This is the barrel of a hand pump that works at up to 650 bar, 2,400 a year. It screws into an iron base. From the base's 29 mm spot face, the pocket is tapped M18 x 1.5 for 22 mm and is 16.5 mm wide and 25.5 mm deep; an 18 x 24 x 1.5 mm copper ring seals at the face. An 11.96 mm plunger runs in the barrel with a stroke of 24 mm. It goes in from above with its seal ring fitted, 12.7 mm across, in a groove 4 to 8 mm above its tip. Its 16 mm head, 67 mm above its tip, must land on the barrel with up to 8 kN and stop the tip 1 mm above the pocket's floor.

I turn it from 24 mm hexagon bar in 42CrMo4, bought quenched and tempered, so the spanner flats come with the stock and the reamed bore needs no heat treatment afterwards. The corners, 27.7 mm across, turn freely in the 29 mm spot face. The body stands 41 mm above the copper ring, which stops the plunger 1 mm off the floor. Around the 12 mm reamed bore the body sees about 108 MPa of hoop stress at 650 bar. The nose has the oil on both sides, as the plunger's seal ring stops at its upper end. The thinner neck below the copper ring has it on both sides only until the ring has passed; then it presses from outside alone. That puts about 307 MPa of hoop compression on the neck's bore, and the pull that keeps the copper ring tight adds some 200 MPa along it: about 440 MPa combined (von Mises). Drawn C45 is cheaper and easier to cut, but yields from about 410 MPa, 30 MPa short. The 42CrMo4 yields from about 750 MPa, 1.7 times the stress.

The seal ring must close from 12.7 to 12 mm without being cut. The mouth therefore has a 15 degree lead-in, 2.5 mm long, with both edges rounded to 0.4 mm. The plunger's head still lands on about 48 mm², or 166 MPa.

Below the M18 thread a plain 16 mm nose fills the pocket to within 0.5 mm of its floor, which keeps dead oil small. A relief under the hexagon lets the thread run out, and a 0.5 mm chamfer clears the reamer's burr at the bottom.

The part in CadQuery (millimetres):

```python
"""Pump barrel, in 42CrMo4, quenched and tempered. z = 0 is the hexagon's underside, on the copper ring, 1.5 mm above the base's spot face; +z points up, out of the pocket."""

from math import cos, radians, tan
import cadquery as cq

UNDERCUT_W = 3
BARREL_AF, BARREL_L, BARREL_THREAD, BARREL_NECK, BARREL_STUB, BARREL_NOSE, PUMP_BORE = 24, 41, 18, 15.8, 21, (16, 26.5), 12
LEAD_ANGLE, LEAD_L, LEAD_R, BORE_CHAMFER = 15, 2.5, 0.4, 0.5  # the plunger's ring goes in from above, through an ISO 3601-2 lead-in with rounded edges; the bore's lower end is chamfered
LEAD_D = PUMP_BORE + 2 * LEAD_L * tan(radians(LEAD_ANGLE))


def turned(*profile):
    """A solid of revolution about z from (diameter, z) corners."""
    return cq.Workplane("XZ").polyline([(d / 2, z) for d, z in profile]).close().revolve()


(nose, end), r = BARREL_NOSE, PUMP_BORE / 2
lead_in = [(r, BARREL_L - LEAD_L), (LEAD_D / 2, BARREL_L)]
bore = (
    cq.Sketch()
    .polygon([(0, -end), (r + BORE_CHAMFER, -end), (r, BORE_CHAMFER - end), *lead_in, (BARREL_AF, BARREL_L), (0, BARREL_L + 1), (0, -end)])
    .vertices(cq.selectors.NearestToPointSelector((*lead_in[0], 0)) + cq.selectors.NearestToPointSelector((*lead_in[1], 0)))
    .fillet(LEAD_R)
)

result = (
    cq.Workplane("XY")
    .polygon(6, BARREL_AF / cos(radians(30)))
    .extrude(BARREL_L)
    .union(turned((0, -end), (nose, -end), (nose, -BARREL_STUB), (BARREL_THREAD, 1 - BARREL_STUB), (BARREL_THREAD, -UNDERCUT_W), (BARREL_NECK, -UNDERCUT_W), (BARREL_NECK, 0), (0, 0)))
    .cut(cq.Workplane("XZ").placeSketch(bore).revolve())
)
```
